- Job: press one margin of a microfluidic chip onto a flat plate, and lift by fingernail to release it.
- Datum: the pivot axis, with the plate's top as height zero. The clip's root lies flat with its underside at 10.5 mm.
- It turns on a 5 mm shank. A 27 N coil spring, 7.2 mm across, pushes it up against a head whose flat face ends at 4.05 mm radius.
- It presses 45 mm from the pivot, on chips 1 to 4 mm thick. A chip's edge may start 19 mm from the pivot.
- Force: at least 1 N on a 1 mm slide, never over 3 N on a chip.
- It is lifted 8 mm or more thousands of times and must return.
- Wet cleaning with detergent, 4 to 50 °C.
- 600 a year.

This is a cantilever of about 41 mm, from the head's rim to the foot. In 0.4 mm stainless spring strip, tapering from 8.5 to 6 mm, its rate is about 0.34 N/mm. The drawn shape is the seated one. Making the first bend 6° sharper preloads the foot by 3.4 mm, which gives 1.5 N on a slide and 2.5 N on a 4 mm chip.

Lifted past 2.7 N, the eye rocks on the head's rim against the spring. That holds the root near 500 MPa at first, and I expect under 600 MPa at full lift. The 5.3 mm eye leaves room for the tilt.

After a 3 mm step the leaf falls at 16°. A 4 mm chip takes away about 8° of that, so the rounded foot still touches first. The toe turns up 25° for a nail.

Blanks are laser-cut and bent to a 2 mm inside radius, five thicknesses, so hard strip doesn't crack.

The model, in OpenSCAD:

```openscad
// Short clip. The origin is on the pivot axis at the root's underside, 10.5 mm above the plate's top.

$fn = 96;

PLATE_T = 5;
TIP_W = 6;
SHORT_EYE_D = 5.3;
BEND_R = 2;
TOE_ANGLE = 25;
SHORT_T = 0.4;
SHORT_L = 50;
SHORT_ROOT_W = 8.5;
SHORT_FOOT = 45;
STEP_FROM = 12.5;
STEP_TO = 18.5;
STEP_DROP = 3;  // past the step it falls 16 degrees, so the foot bears on chips to 8 thick
LONG_ROOT_W = 10.5;
SPRING_L = 10;
WASHER_T = 0.5;
POST_Z = PLATE_T + WASHER_T;
SHORT_Z = POST_Z + SPRING_L;
BEND_STEPS = 12;

// Corners of a leaf's mid-line: flat root, knees as [x, drop], the foot on the plate, the turned-up toe.
function centre_line(knees, foot_x, height, length, t) =
    let (
        last = knees[len(knees) - 1],
        fall = atan2(height - last[1], foot_x - last[0]),
        rise = TOE_ANGLE,
        foot_drop = height + (BEND_R + t / 2) * (cos((rise - fall) / 2) / cos((rise + fall) / 2) - 1),
        end_x = length + t,
        corners = concat(
            [[-LONG_ROOT_W, 0]],
            knees,
            [[foot_x, foot_drop], [end_x, foot_drop - (end_x - foot_x) * tan(rise)]]
        )
    )
    [for (c = corners) [c[0], t / 2 - c[1]]];

function normal(a) = [-sin(a), cos(a)];

// One face of the leaf: the mid-line with its corners bent to radius r, shifted by s to its left.
function leaf_side(line, r, s) =
    let (
        last = len(line) - 1,
        a = [for (i = [0 : last - 1]) atan2(line[i + 1][1] - line[i][1], line[i + 1][0] - line[i][0])]
    )
    concat(
        [line[0] + s * normal(a[0])],
        [
            for (i = [1 : last - 1])
                let (
                    turn = a[i] - a[i - 1],
                    bend = sign(turn) * r,
                    centre = line[i] + bend / cos(turn / 2) * normal(a[i - 1] + turn / 2)
                )
                for (k = [0 : BEND_STEPS])
                    centre + (s - bend) * normal(a[i - 1] + turn * k / BEND_STEPS)
        ],
        [line[last] + s * normal(a[last - 1])]
    );

module leaf_profile(line, t) {
    upper = leaf_side(line, BEND_R + t / 2, t / 2);
    lower = leaf_side(line, BEND_R + t / 2, -t / 2);
    polygon(concat(upper, [for (i = [len(lower) - 1 : -1 : 0]) lower[i]]));
}

module leaf_outline(length, root_w, eye_d) {
    tip_x = length - TIP_W / 2;
    difference() {
        hull() {
            circle(d = root_w);
            translate([tip_x, 0]) circle(d = TIP_W);
        }
        circle(d = eye_d);
    }
}

module clip(line, length, root_w, eye_d, t) {
    intersection() {
        rotate([90, 0, 0])
            linear_extrude(height = 2 * root_w, center = true)
                leaf_profile(line, t);
        linear_extrude(height = 2 * length, center = true)
            leaf_outline(length, root_w, eye_d);
    }
}

SHORT_LINE = centre_line([[STEP_FROM, 0], [STEP_TO, STEP_DROP]], SHORT_FOOT, SHORT_Z - PLATE_T, SHORT_L, SHORT_T);

clip(SHORT_LINE, SHORT_L, SHORT_ROOT_W, SHORT_EYE_D, SHORT_T);
```
